Two drive motors hang side by side in a crawler's bay and must come out downward together. Datum: mid-plane, bay roof, and the motors' mounting faces; "back" is the shaft side.

Motors: 52 mm diameter, 128 long, 1.28 kg each, axes 27 mm either side and 33 below the roof, 26 mm pilots, four M5 on a 40 mm circle. Each reacts 12 N m; its gear, 23 mm back, is pushed up or down with 0.7 kN, and forward with 0.18 kN.

A bearing plate for the shafts' gears seats 8 mm back. It has slip holes for 4 mm pins at ±27, 57.5 below the roof, and M4 screws on the mid-plane, 18 and 48 below.

The roof, open within ±50, offers M4 threads at ±54, 12.5 back, and 4 mm dowel holes at ±54, 25 back. The walls are 116 mm apart. A lift housing crosses above, 54 wide and 6 below the roof, with a 24 mm wide keel down to 11. Level with the motors, two side gears mesh with theirs; beyond ±47 they reach forward to 20 back. The bay is dry. 60 a year.

One plate carries both motors, so it alone sets their spacing, and two screws and two dowels free the pair. It then slides 10 mm forward, so that the feet pass the side gears by 1 mm, and drops. I mill it from 6061, with both 26.1 mm pilots bored in one set-up.

The plate is 8 mm thick, as the bearing plate's seat asks, and 115.9 mm wide. The motor screws are countersunk, because that plate lies flat over them. A notch 72 mm wide and 11.5 deep lets the lift housing through, 0.5 mm clear of its keel.

Beside the notch two feet, 9 mm thick, run 29 mm back under the roof. They give screw and dowel room one behind the other. The motors' 25 N hang about 64 mm ahead of the plate and pry about the feet's rear edge: 25 x 93 / 16.5 = 141 N on two M4 screws. When both gears are pushed down, they pry about the plate's front edge: (1.4 kN x 23 + 0.36 kN x 33) / 12.5 = 3.5 kN on the same two, or about 200 MPa. The dowels put the gears back in place after service.

The model, in OpenSCAD:

```openscad
// Motor bulkhead. x counts from the mid-plane, y back from the motors' mounting faces, and z up from the ground: the bay's roof lies at z = 158.

$fn = 96;
eps = 0.01;

BOTH = [1, -1];
CLEARANCE_4 = 4.5;
CLEARANCE_5 = 5.5;
SUNK_HEAD = 2.24;  // of the thread, ISO 10642
LEAD_IN = 0.4;

TYRE_D = 250;
AXLE_Z = TYRE_D / 2;
BODY_HALF = 50;
BODY_TOP = AXLE_Z + BODY_HALF;
BAY = [-58, 58, -70, 224, 10];  // motor bay
BAY_TOP = 158;
MOTOR_X = 27;
BULKHEAD_Y = 80;
BULKHEAD_T = 8;
// up into the bay's roof: both motors come out through the bottom
BULKHEAD_DOWELS = [for (s = BOTH) [s * 54, 105]];
BULKHEAD_SCREWS = [for (s = BOTH) [s * 54, 92.5]];
DRIVE_MOTOR_SCREWS = [for (a = [45 : 90 : 315]) 20 * [cos(a), sin(a)]];
BULKHEAD_X = BAY[1] - 0.05;
BULKHEAD_BOTTOM = 95;
BULKHEAD_NOTCH = [-36, 36, 146.5, BODY_TOP, 7];
FOOT_X = 47;
FOOT_L = 29;
FOOT_T = 9;
MITRE_PLATE_SCREWS = [for (s = BOTH) [0, AXLE_Z + s * 15]];
MITRE_PLATE_DOWELS = [for (s = BOTH) [s * MOTOR_X, 100.5]];

// A round through hole. Its mouth lies on z = 0; it runs down -z.
module drilled(d, depth) {
    translate([0, 0, -depth - eps])
        cylinder(h = depth + 2 * eps, d = d);
}

// A through hole whose mouth widens at 45 degrees to the diameter head.
module sunk(d, depth, head) {
    r = d / 2;
    rotate_extrude()
        polygon([
            [0, eps], [head / 2 + eps, eps], [r, r - head / 2],
            [r, -depth - eps], [0, -depth - eps]
        ]);
}

module reamed(d, depth) {
    sunk(d, depth, d + 2 * LEAD_IN);
}

module panel(x0, x1, y0, y1, r) {
    translate([x0 + r, y0 + r])
        offset(r = r)
            square([x1 - x0 - 2 * r, y1 - y0 - 2 * r]);
}

// Stands a profile upright, from y forward to the mounting face at y = 0.
module across(y) {
    translate([0, y, 0])
        rotate([90, 0, 0])
            linear_extrude(height = y)
                children();
}

// Places a hole in the bulkhead's back face.
module from_back(p) {
    translate([p[0], BULKHEAD_T, p[1]])
        rotate([-90, 0, 0])
            children();
}

// Places a hole in the top of a foot.
module from_top(p) {
    translate([p[0], p[1] - BULKHEAD_Y, BAY_TOP])
        children();
}

module bulkhead_holes() {
    for (s = BOTH) {
        from_back([s * MOTOR_X, AXLE_Z])
            reamed(26.1, BULKHEAD_T);
        for (p = DRIVE_MOTOR_SCREWS)
            from_back([s * MOTOR_X, AXLE_Z] + p)
                sunk(CLEARANCE_5, BULKHEAD_T, SUNK_HEAD * 5);
    }
    for (p = MITRE_PLATE_SCREWS)
        from_back(p) drilled(4, BULKHEAD_T);  // M4 thread
    for (p = MITRE_PLATE_DOWELS)
        from_back(p) reamed(3.98, BULKHEAD_T);
    for (p = BULKHEAD_SCREWS)
        from_top(p) drilled(CLEARANCE_4, FOOT_T);
    for (p = BULKHEAD_DOWELS)
        from_top(p) reamed(4.03, FOOT_T);
}

module bulkhead() {
    difference() {
        union() {
            across(BULKHEAD_T)
                difference() {
                    panel(-BULKHEAD_X, BULKHEAD_X, BULKHEAD_BOTTOM, BAY_TOP, 1);
                    // the lift's housing passes here
                    panel(BULKHEAD_NOTCH[0], BULKHEAD_NOTCH[1], BULKHEAD_NOTCH[2], BULKHEAD_NOTCH[3], BULKHEAD_NOTCH[4]);
                }
            for (s = BOTH)
                across(FOOT_L)
                    panel(min(s * FOOT_X, s * BULKHEAD_X), max(s * FOOT_X, s * BULKHEAD_X), BAY_TOP - FOOT_T, BAY_TOP, 1);
        }
        bulkhead_holes();
    }
}

bulkhead();
```
